Closes an acid-filled battery jar for life, and carries two sliding posts and a vent. Datum: top face, at the centre.
- Stay within 145 x 206 mm.
- Jar: shoulder at -21 mm. Above it a tongue 16 mm high, 140.4 x 201.4 mm outside and 1.9 mm thick at its root, with 0.5° draft. Glued.
- Posts at y = ±56 mm, in sleeves 27.5 to 28 mm across, each with a 27 x 5 mm O-ring centred at -15 mm. The rings are fitted from above.
- A nut over each ring: thread 48 x 1.5 mm, 7 mm long, flange 54 mm, with a tube 33.2 mm across that ends at -12 mm.
- Vent at the centre: thread 32 x 2 mm, 14 mm long, sealing washer 38.5 mm across at +15.5 mm.
- Show which post is positive: the one at y = -56 mm.
- 20,000 a year.

ABS glues well, is tough and bears acid splashes, so the lid is one injection moulding with unscrewing cores for its three threads.

The jar's tongue enters a groove between a 2 mm skirt and an inner lip of about 2.5 mm, with 0.3 mm for glue on each side. The lip reaches 9.5 mm below the skirt, and its tapered end guides the lid on.

Each post has a stepped well: 48 mm thread down to -8 mm, then a 36 mm gland to -18 mm, which squeezes the ring 16 to 20%. A 3 mm cone leads the ring in, and a 28.4 mm hole in the floor guides the sleeve. A raised seat, 62 mm across, surrounds each nut's flange.

The vent neck stands 15.5 mm high and has a gusset on each side. Two ribs, 8 mm deep, stiffen the 3.5 mm top, and raised plus and minus signs mark the posts.

CAD program (build123d, mm):

```python
"""Lid. Its top face is z = 0."""

from math import copysign, isclose, radians, tan
from build123d import *

DRAFT = 1
DEEP_DRAFT = 0.5
CAST_DRAFT = 3
PLAY = 0.2
BLEND_R = 0.8
ROOT_R = 1.2
WIDTH = 145
LENGTH = 206
CORNER_R = 7
SKIRT_H, LID_EDGE_R, LIP_DROP = 21, 5, 9.5
LID_T, SKIRT_T, LIP_T, LIP_LEAD, SEAM_PLAY = 3.5, 2, 2.5, 1.2, 0.3
LID_RIB_T, LID_RIB_H, LID_RIB_Y = 2, 8, 25
POST_Y, SEAT_D, SEAT_H = 56, 62, 2.5
NECK_D, NECK_H, NECK_FOOT_D, NECK_FOOT_H = 38.5, 15.5, 39.5, 7
GUSSET_R, GUSSET_H, GUSSET_T = 27, 6, 1.5
SIGN_X, SIGN_L, SIGN_W, SIGN_H = -42, 10, 2, 0.8  # raised polarity signs
WELL_DEPTH, WELL_T, GLAND_D, GLAND_DEPTH, LEAD_IN, LEAD_IN_H = 8, 2.8, 36, 18, 1.5, 3
COLLAR_THREAD = 48
VENT_THREAD = 32
JAR_INSET = 0.2
JAR_T = 4
SLEEVE_D = 28
FLANGE_D = 54
POST_AT = [(0, -POST_Y), (0, POST_Y)]  # positive, negative
ON_BASE = (Align.CENTER, Align.CENTER, Align.MIN)
CUT = Mode.SUBTRACT


def lean(height, angle=DRAFT):
    """How far a drafted wall moves in over its height."""
    return abs(height) * tan(radians(angle))


def boss(d, z, h, draft=DRAFT, at=((0, 0),), mode=Mode.ADD, end_d=None):
    """A round boss or hole, d across at z, that narrows over h (downward if negative)."""
    end_d = d - 2 * lean(h, draft) if end_d is None else end_d
    with Locations(*[Location((x, y, z), (180 if h < 0 else 0, 0, 0)) for x, y in at]):
        if end_d == d:
            Cylinder(d / 2, abs(h), align=ON_BASE, mode=mode)
        else:
            Cone(d / 2, end_d / 2, abs(h), align=ON_BASE, mode=mode)


def rings(piece, z):
    """The round edges at level z, in groups from the smallest to the largest."""
    return piece.edges().filter_by(GeomType.CIRCLE).filter_by(lambda edge: isclose(edge.center().Z, z, abs_tol=0.01)).group_by(SortBy.RADIUS)


def case_block(inset, z, h, mode=Mode.ADD, lead=0):
    """The cell's outline, set in by inset at z, that narrows over h (downward if negative), and by lead more at its end."""
    end = inset + lean(h, DEEP_DRAFT)
    lead_in = [(z + h - copysign(2 * lead, h), end)] if lead else []
    sections = []
    for level, step in ((z, inset), *lead_in, (z + h, end + lead)):
        with BuildSketch(Plane.XY.offset(level)) as outline:
            RectangleRounded(WIDTH - 2 * step, LENGTH - 2 * step, max(CORNER_R - inset, LIP_T / 2))
        sections.append(outline.sketch)
    loft(sections, ruled=True, mode=mode)


inside_h = SKIRT_H - LID_T
lip = JAR_INSET + JAR_T + SEAM_PLAY - lean(inside_h, DEEP_DRAFT)
gland_h, guide_d = GLAND_DEPTH - WELL_DEPTH, SLEEVE_D + 2 * PLAY
with BuildPart() as lid:
    case_block(0, -SKIRT_H, SKIRT_H)
    fillet(lid.edges().group_by(Axis.Z)[-1], LID_EDGE_R)
    case_block(SKIRT_T, -SKIRT_H, inside_h, CUT)
    case_block(lip, -LID_T, -inside_h - LIP_DROP, lead=LIP_LEAD)
    case_block(lip + LIP_T, -SKIRT_H - LIP_DROP, inside_h + LIP_DROP, CUT)
    with BuildSketch(Plane.XY.offset(-LID_T)):  # cross ribs
        with GridLocations(0, 2 * LID_RIB_Y, 1, 2):
            Rectangle(WIDTH - 2 * lip - LIP_T, LID_RIB_T)
    extrude(amount=-LID_RIB_H, taper=DRAFT)
    fillet(lid.faces().filter_by(Axis.Z).group_by(Axis.Z)[-2].edges(), BLEND_R)  # roots of skirt, lip and ribs
    # Post seats
    boss(SEAT_D, 0, SEAT_H, CAST_DRAFT, POST_AT)
    fillet(lid.edges().group_by(Axis.Z)[-1], BLEND_R)
    boss(FLANGE_D + 2 * PLAY, SEAT_H, -SEAT_H, at=POST_AT, mode=CUT)
    # Threaded wells; below them the glands, which take the O-rings from above, and floors that guide the sleeves
    boss(COLLAR_THREAD + 2 * WELL_T, -LID_T, LID_T - WELL_DEPTH - WELL_T, at=POST_AT)
    boss(GLAND_D + 2 * WELL_T, -WELL_DEPTH, -gland_h - WELL_T, at=POST_AT)
    boss(COLLAR_THREAD, 0, -WELL_DEPTH, 0, POST_AT, CUT)
    boss(GLAND_D, -WELL_DEPTH - LEAD_IN_H, LEAD_IN_H - gland_h, DEEP_DRAFT, POST_AT, CUT)
    boss(GLAND_D + 2 * LEAD_IN, -WELL_DEPTH, -LEAD_IN_H, at=POST_AT, mode=CUT, end_d=GLAND_D)
    boss(guide_d, -GLAND_DEPTH, -WELL_T, 0, POST_AT, CUT)
    boss(guide_d + 2 * LEAD_IN, -GLAND_DEPTH - WELL_T, LEAD_IN, at=POST_AT, mode=CUT, end_d=guide_d)
    fillet([*rings(lid, -LID_T)[-1], *rings(lid, -WELL_DEPTH - WELL_T)[0], *rings(lid, -GLAND_DEPTH)[-1]], ROOT_R)
    fillet(rings(lid, -WELL_DEPTH)[-1], BLEND_R)
    # Vent neck with its gussets
    boss(NECK_FOOT_D, 0, NECK_FOOT_H)
    fillet(lid.edges(Select.LAST).sort_by(Axis.Z)[0], ROOT_R)
    boss(NECK_D, NECK_FOOT_H, NECK_H - NECK_FOOT_H)
    with BuildSketch(Plane.XZ):
        Polygon((-GUSSET_R, 0), (GUSSET_R, 0), (NECK_D / 2, GUSSET_H), (-NECK_D / 2, GUSSET_H), align=None)
    extrude(amount=GUSSET_T / 2, both=True)
    boss(VENT_THREAD, NECK_H, -NECK_H - LID_T, 0, mode=CUT)
    with BuildSketch():
        with Locations((SIGN_X, -POST_Y), (SIGN_X, POST_Y)):
            Rectangle(SIGN_L, SIGN_W)
        with Locations((SIGN_X, -POST_Y)):
            Rectangle(SIGN_W, SIGN_L)
    extrude(amount=SIGN_H)

result = lid.part
```
